A window-cleaning robot has status lamps and an infrared receiver on a board under its face, and needs a dark window over them, 100,000 a year, that keeps out splashes. Take the centre of the opening's round end as datum, with Z = 0 on the flat inner seat of the PC-ABS face panel: the opening has a radius of 8.8 mm there, sides 17.6 mm apart that run to X = -12.4, and a hollow end of 9.9 mm radius about X = -18.4, where a push button sits with its own 9.8 mm radius flange just under the seat. The outer surface round the opening is 4.9 mm above the seat at the datum and rises 6 degrees toward +X, and the board lies 5 mm below the seat.

The window must pass infrared and lamp light and look like part of the face. I mould it in dark-tinted polycarbonate, with both mould halves polished.

Its outline follows the opening with 0.1 mm of play along the sides and round the curves. The two short flats beside the button have it too: the opening ends at X = -12.4, where an equally long window would touch it, so the window ends at X = -12.3. The top slopes at the same 6 degrees and stands 0.3 mm proud. Solid, it would be over 5 mm thick, which would sink in the mould and dim the lamps, so I hollow it from below to about 1.6 mm on top and sides. The hollow runs on into the two corners beside the button, as far as X = -9.35, which leaves 2.2 mm there. If it stopped at X = -7.6 they would be 3.2 mm thick, and would sink in the polished top.

A flange 1 mm thick and 1.1 mm wide lies against the inner seat. It stops the window from being pushed out, gives a face to weld to the panel and leaves 4 mm above the board. Toward the button I leave the flange off and cut the edge to a 10 mm radius, so the button's 9.8 mm flange moves freely. The weld stops there too, and the 0.1 mm gap along that edge, about 20 mm long, would let splashes through to the board. So the whole gap is filled from inside, from one end of the weld to the other, with a thin adhesive that suits polycarbonate. This is done before the button goes in, and flush with the seat, so that the button's flange stays free. The mould parts under the flange, and the gate is on its edge, where the panel hides it.

The model, in CadQuery:

```python
"""Window. The brief's datum lies at X = -55.6, Y = 0, Z = 71.5 here."""

import math
import cadquery as cq

HEIGHT = 79  # glass to the crown of the face
PILL_X = -65
PILL_Z = 75.4
PILL_TILT = 6
BUTTON_X = -74
BUTTON_D = 17.4
WINDOW_X, WINDOW_L, WINDOW_W, WINDOW_PROUD, WINDOW_WEB = -55.6, 12.4, 17.4, 0.3, 1
THIN = 1.6
COLLAR_Z, FLANGE_T, FLANGE_W = 71.5, 1, 1.1  # seat and flanges of window and button
BUTTON_PLAY = 0.2


def polar(r, degrees):
    return r * math.cos(math.radians(degrees)), r * math.sin(math.radians(degrees))


def above_pill(above=0.0):
    """All that lies over the floor of the recess round window and button, or over a plane above it."""
    c, s = polar(1, PILL_TILT)
    floor = cq.Plane(origin=(PILL_X, 0, PILL_Z), xDir=(c, 0, s), normal=(-s, 0, c))
    return cq.Workplane(floor).workplane(offset=above).rect(80, 80).extrude(20)


def window_outline(grow=0.0, gap=0.0):
    """The upper part of the pill, hollowed round the button."""
    r = WINDOW_W / 2 + grow
    left = WINDOW_X - WINDOW_L + gap  # the gap gives the short flats their play, and lets the hollow run into the corners
    return (
        cq.Sketch()
        .segment((left, r), (left, -r))
        .segment((WINDOW_X, -r))
        .arc((WINDOW_X + r, 0), (WINDOW_X, r))
        .close()
        .assemble()
        .push([(BUTTON_X, 0)])
        .circle(BUTTON_D / 2 + BUTTON_PLAY + WINDOW_WEB + gap, mode="s")
        .reset()
    )


room = (
    cq.Workplane("XY", origin=(0, 0, COLLAR_Z - FLANGE_T))
    .placeSketch(window_outline(-THIN, THIN))
    .extrude(HEIGHT - COLLAR_Z, taper=0.6)
    .cut(above_pill(WINDOW_PROUD - THIN))
)
flange = (
    cq.Workplane("XY", origin=(0, 0, COLLAR_Z))
    .placeSketch(window_outline(FLANGE_W, 0.1))
    .extrude(-FLANGE_T)
)
window = (
    cq.Workplane("XY", origin=(0, 0, COLLAR_Z))
    .placeSketch(window_outline(0, 0.1))  # adhesive fills the 0.1 toward the button
    .extrude(HEIGHT - COLLAR_Z, taper=0.6)
    .cut(above_pill(WINDOW_PROUD))
    .union(flange)
    .cut(room)
)

result = window
```
